- Shaft end of an idle conveyor roller that carries steel beams.
- Datum: outer face of the roller's end disc; distances run outward.
- The disc is 25.4 mm thick with a 54 mm bore. The stub is to be fixed in it for good.
- A 6211 ball bearing (55 x 100 x 21 mm) sits from 99 to 120 mm, in a block whose outer face lies at 126 mm. Beyond the bearing the block's hole is 58 mm.
- Worst load: 25 kN on the bearing, when a beam is set down on one roller. It turns at up to 12 rpm.
- The bearing must run true with the roller's tread.
- Scale and dust.
- Needed: 1,440 a year.

With 1,440 a year, every cut counts, so I start from bright S355 bar of 65 mm and leave most of it as bought. That diameter also makes the shoulder for the bearing: a 6211 asks for at least 64 mm, and less its chamfer the shoulder's face ends at just that. Bar of 60.3 mm is too low: its face ends at 59.3 mm, and the rounded corner of the bearing's ring may reach 59.6 mm.

Inward, a spigot of 53.9 mm goes 35 mm into the disc. It stands almost 10 mm out on the far side, so it can be welded on both faces. Outward, the journal is 55 mm once it's ground, and ends flush with the block.

The load acts 109.5 mm from the disc: 25 kN x 109.5 mm = 2.7 kN m. At the spigot's root that is 178 MPa, about half of yield, for a set-down that isn't the daily load.

Welding pulls the stub out of line, so the bearing seat is ground afterwards, in the finished roller. A journal turned to its ground size leaves nothing to grind, so it's first turned to 55.8 mm, and the program draws it so. That cleans up if the weld leaves it less than 0.4 mm off centre. A groove 2.5 mm wide at the shoulder lets the grinding wheel run out. It's turned 0.8 mm deep, and grinding leaves half of that. Grinding also takes most of the chamfer at the journal's end, so that edge is broken again.

The part in FreeCAD (millimetres):

```python
"""Roller stub. z runs outward from the spigot's inner end, which lies 35 mm inward of the disc's outer face.

ROLLER_FACE is the roller's whole length; STUB_FROM and BLOCK_X count from its middle.
"""

import FreeCAD as App
import Part
from FreeCAD import Vector

P51 = 50.8
PRESS = 0.02
GRIND = 0.78  # left on the journal's diameter, and ground off in the welded roller
RUN = 0.08
RELIEF = (2.5, 0.8)  # width and depth of the groove in which a grinding wheel runs out; grinding leaves half the depth
BALL_6211 = (55, 100, 21)
ROLLER_FACE = 1050
STUB_D = 65  # bar as bought; a 6211 asks for a shoulder of at least 64
STUB_FROM = 490
STUB_SPIGOT = 54
BLOCK_X = 600
BLOCK_BORE = 45


def turned(points):
    return Part.Face(Part.makePolygon(points + points[:1])).revolve(Vector(0, 0, 0), Vector(0, 0, 1), 360)


def grinding_relief(journal, z):
    """The groove where a journal begins at its shoulder."""
    width, deep = RELIEF
    r = journal / 2
    return turned([Vector(r - deep, 0, z), Vector(r, 0, z), Vector(r, 0, z + width), Vector(r - deep, 0, z + width)])


def half_section(outside, edge=1):
    """Half the section of a turned piece from z = 0: steps of (diameter, up to z), with the outer corners chamfered."""
    corners = [Vector(0, 0, 0)]
    start = 0
    for d, end in outside:
        corners += [Vector(d / 2, 0, start), Vector(d / 2, 0, end)]
        start = end
    corners.append(Vector(0, 0, start))

    points = []
    for before, corner, after in zip(corners[-1:] + corners, corners, corners[1:] + corners[:1]):
        a, b = corner - before, after - corner
        if corner.x > 0 and a.cross(b).y < 0:
            size = min(edge, a.Length / 2, b.Length / 2)
            points += [corner - a * (size / a.Length), corner + b * (size / b.Length)]
        else:
            points.append(corner)
    return points


face = BLOCK_X
depth = BLOCK_BORE
thick = P51

bore, _, width = BALL_6211
steps = [(STUB_SPIGOT - RUN, ROLLER_FACE / 2), (STUB_D, face + depth - width), (bore + PRESS + GRIND, face + thick)]
stub = turned(half_section([(d, x - STUB_FROM) for d, x in steps], edge=0.5))
stub = stub.cut(grinding_relief(bore + PRESS + GRIND, face + depth - width - STUB_FROM)).removeSplitter()

result = stub
Part.show(result)
```
